Design the fixed foot that a desktop robot arm turns on. Datum: desk z = 0, arm's axis at the origin, leads leave toward −y.

- The arm's flange, 77.2 mm across, turns on your top face at z 66. A ring, 90 mm outside and 77.6 mm bore, holds it down. It sits at z 65 with four 2.2 mm tapping screws on a 41.5 mm radius, at 45°.
- The servo's output is on the axis. Its case spans y −10.1 to 30.3, is 20 mm wide and reaches down to z 20.9. Its ears rest at z 46.4, with 2.9 mm tapping screws at x ±5, y −14.65 and 34.85. Its lead leaves in front at z 25.
- Four M3 screws above, at (±21, ±9) turned 18° anticlockwise, are driven from below.
- Seven servo leads pass out. The twin supply cord comes in beside them, is tied to your floor against a pull, and passes out again.

The 0.8 kg arm stands loose, or takes 5 N at z 400 when bolted down by M8 screws from below. We need 20 a year.

The foot has to be a bearing, a servo mount and a bench fixing in one. At 20 a year I print it in PLA, upright, so the bearing face is a top layer.

That face is a raised ring from 35 to 38.7 mm radius, notched over the servo's rear ears. It stands 1 mm above the rim and centres the keeper ring with 0.1 mm a side. Under the rim the inside closes in at 45°, which prints without support. The window, 28 × 15 mm, does need one.

Two posts 22 mm wide carry the servo's ears, and the front one is slotted 4.6 mm for its lead. The floor is 12 mm thick. Its four 6.8 mm holes pass the driver for the M3 screws and are tapped M8 for the bench. With 2 N m on the arm, the two far screws pull about 26 N each. Loose, the 58.8 mm base gives 0.8 × 9.81 × 0.0294 = 0.23 N m against tipping, enough for unloaded movement only.

CAD program (FreeCAD, mm):

```python
"""Cup."""

import math

import FreeCAD as App
import Part
from FreeCAD import Vector

Z_UP = Vector(0, 0, 1)
Z_DOWN = Vector(0, 0, -1)
FIT = 0.2  # half the play on each side of a cable tie
LEAD_IN = 0.5
WALL = 2.4
TAP_L = 13
TAP_PILOT = 2.3
TIP_ROOM = 0.6
SMALL_TAP_PILOT = 1.75
SERVO_L = 40.4
SERVO_W = 20
SERVO_UP = 10
SERVO_AX = 10.1
SERVO_EAR_T = 2.5
SERVO_HOLES = (49.5, 10)
SERVO_BOSS_H = 2.4
SPLINE_H = 3.8
SERVO_MID = SERVO_AX - SERVO_L / 2
SERVO_WINDOW = SERVO_L + 0.5
SPLINE_TOP = SERVO_UP + SERVO_BOSS_H + SPLINE_H
HORN_TOP = SPLINE_TOP + 1.7
GROMMET_T = 0.9
EYELET_T = 0.3
EAR_LIFT, EAR_HEAD = EYELET_T + GROMMET_T, SERVO_EAR_T + GROMMET_T
EAR_PILOT_L = TAP_L - EAR_HEAD - EAR_LIFT + TIP_ROOM
EAR_HOLES = [(SERVO_MID + i * SERVO_HOLES[0] / 2, j * SERVO_HOLES[1] / 2) for i in (-1, 1) for j in (-1, 1)]
ARM_R, CUP_H, CUP_FLOOR = 45, 65, 12
CUP_PROFILE = [(29.4, 0), (31.6, 8), (35, 18), (40.8, 35), (43.9, 50), (ARM_R, CUP_H)]
WINDOW_W, WINDOW_H, CUP_TURN = 28, 15, -18
CUP_BORE_R, THRUST_R, THRUST_Z = 35, 38.7, CUP_H + 1
KEEPER_SCREW_R, KEEPER_SCREW_Z, KEEPER_SCREW_L = 41.5, CUP_H + 5.2, 13
SPLINE_FLOAT = 0.5  # the roll horn has no centre screw and slides on its spline, so the servo's shaft carries torque only
ROLL_EAR_Z = THRUST_Z - HORN_TOP - SPLINE_FLOAT
ROLL_POST_W, ROLL_POST_D, ROLL_LEAD_NOTCH = 22, 8.5, 4.6
PEG = (4.4, 2.4, 5.4)
TIE_W = 2.5
TIE_T = 1
POST_TIE_X, POST_TIE_Z = 6.7, 23  # the leads are tied to two bars on the roll servo's front post, behind the window
FLOOR_SCREWS = [(x, y) for x in (-21, 21) for y in (-9, 9)]
DRIVER_HOLE = 6.8
ANCHOR_AT = (0, -23.5)

CUP = App.Rotation(Z_UP, CUP_TURN)
DRIVER_WAYS = [CUP.inverted().multVec(Vector(x, y, 0)) for x, y in FLOOR_SCREWS]
ROLL_SEAT = App.Placement(Vector(0, 0, ROLL_EAR_Z), App.Rotation(Z_UP, -90))
ANCHOR = Vector(*ANCHOR_AT, CUP_FLOOR)
POST_FRONT = -SERVO_MID - SERVO_WINDOW / 2 - ROLL_POST_D
KEEPER_SCREWS = [
    Vector(KEEPER_SCREW_R * math.cos(math.radians(a)), KEEPER_SCREW_R * math.sin(math.radians(a)), 0)
    for a in (45, 135, 225, 315)
]


def block(x0, x1, y0, y1, z0, z1):
    return Part.makeBox(x1 - x0, y1 - y0, z1 - z0, Vector(x0, y0, z0))


def turned(profile, inset=0):
    """The body of revolution inside a curve of (radius, z)."""
    points = [Vector(0, r - inset, z) for r, z in profile]
    curve = Part.BSplineCurve()
    curve.interpolate(points)
    a, b = points[0], points[-1]
    rim = Part.makePolygon([a, Vector(0, 0, a.z), Vector(0, 0, b.z), b])
    face = Part.Face(Part.Wire(rim.Edges + [curve.toShape()]))
    return face.revolve(Vector(0, 0, 0), Z_UP, 360)


def pilot(at, along, d, depth):
    """A hole with a lead-in at its mouth."""
    return [
        Part.makeCylinder(d / 2, depth, at, along),
        Part.makeCone(d / 2 + LEAD_IN, d / 2 - 0.1, LEAD_IN + 0.1, at, along),
    ]


room = [(r - WALL - 0.2, z) for r, z in CUP_PROFILE[2:]]
cup = turned(CUP_PROFILE)
# thrust pad, which also centres the keeper ring
cup = cup.fuse(Part.makeCylinder(THRUST_R, THRUST_Z - CUP_H, Vector(0, 0, CUP_H))).removeSplitter()
cup = cup.makeChamfer(0.3, [e for e in cup.Edges if e.CenterOfMass.z > THRUST_Z - 0.01])
# the room inside, which closes in at 45 degrees under the rim
eaves = Part.makeCone(CUP_BORE_R + CUP_H - 2, CUP_BORE_R, CUP_H - 2)
cup = cup.cut(turned([(room[0][0] - 2.2, CUP_FLOOR), *room]).common(eaves))
cup = cup.cut(Part.makeCylinder(CUP_BORE_R, 6, Vector(0, 0, THRUST_Z - 6)))
for spot in KEEPER_SCREWS:
    cup = cup.cut(pilot(spot + Vector(0, 0, CUP_H), Z_DOWN, SMALL_TAP_PILOT, KEEPER_SCREW_L - (KEEPER_SCREW_Z - CUP_H) + TIP_ROOM))
# posts for the roll servo's ears; the front one is slotted for its lead, and the rim is notched over the rear one
near, far, post_top = POST_FRONT + ROLL_POST_D, -SERVO_MID + SERVO_WINDOW / 2, ROLL_EAR_Z - EAR_LIFT
cup = cup.fuse(block(-ROLL_POST_W / 2, ROLL_POST_W / 2, POST_FRONT, near, CUP_FLOOR - 1, post_top)).removeSplitter()
rear = block(-ROLL_POST_W / 2, ROLL_POST_W / 2, far, ARM_R, CUP_FLOOR, post_top).common(turned(CUP_PROFILE, 1))
cup = cup.fuse(rear).removeSplitter()
cup = cup.cut(block(-ROLL_LEAD_NOTCH / 2, ROLL_LEAD_NOTCH / 2, POST_FRONT, near, POST_TIE_Z - 2, CUP_H))
cup = cup.cut(block(-SERVO_W / 2 - 0.5, SERVO_W / 2 + 0.5, far, THRUST_R + 0.3, post_top, THRUST_Z))
# ways round the two bars that the leads are tied to
z0, z1 = POST_TIE_Z - 2 * FIT, POST_TIE_Z + TIE_W + 2 * FIT
ways = block(-ROLL_POST_W / 2, ROLL_POST_W / 2, POST_FRONT, POST_FRONT + PEG[1] + TIE_T + 0.6, z0, z1)
for x in (-POST_TIE_X, POST_TIE_X):
    ways = ways.cut(block(x - PEG[0] / 2, x + PEG[0] / 2, POST_FRONT, POST_FRONT + PEG[1], z0, z1))
cup = cup.cut(ways)
for x, y in EAR_HOLES:
    cup = cup.cut(pilot(ROLL_SEAT.multVec(Vector(x, y, -EAR_LIFT)), Z_DOWN, TAP_PILOT, EAR_PILOT_L))
# driver's ways to the screws that free the forearm; they line up at the roll's home position
for spot in DRIVER_WAYS:
    cup = cup.cut(pilot(spot, Z_UP, DRIVER_HOLE, CUP_FLOOR + 1))
# tunnel for the tie that takes a pull on the supply cord
half, gap = PEG[0] / 2, TIE_T + 0.6
tunnel = block(-2 * FIT, TIE_W + 2 * FIT, -half - gap, half + gap, -PEG[1] - gap, 0).cut(
    block(-1, TIE_W + 1, -half, half, -PEG[1], 1)
)
cup = cup.cut(tunnel.translated(ANCHOR))
# window for the leads
window = block(-WINDOW_W / 2, WINDOW_W / 2, -22 - ARM_R, -22, CUP_FLOOR, CUP_FLOOR + WINDOW_H)
window = window.makeFillet(1, [e for e in window.Edges if e.BoundBox.YLength > 1])
cup = cup.cut(window)

result = cup.removeSplitter()
Part.show(result)
```
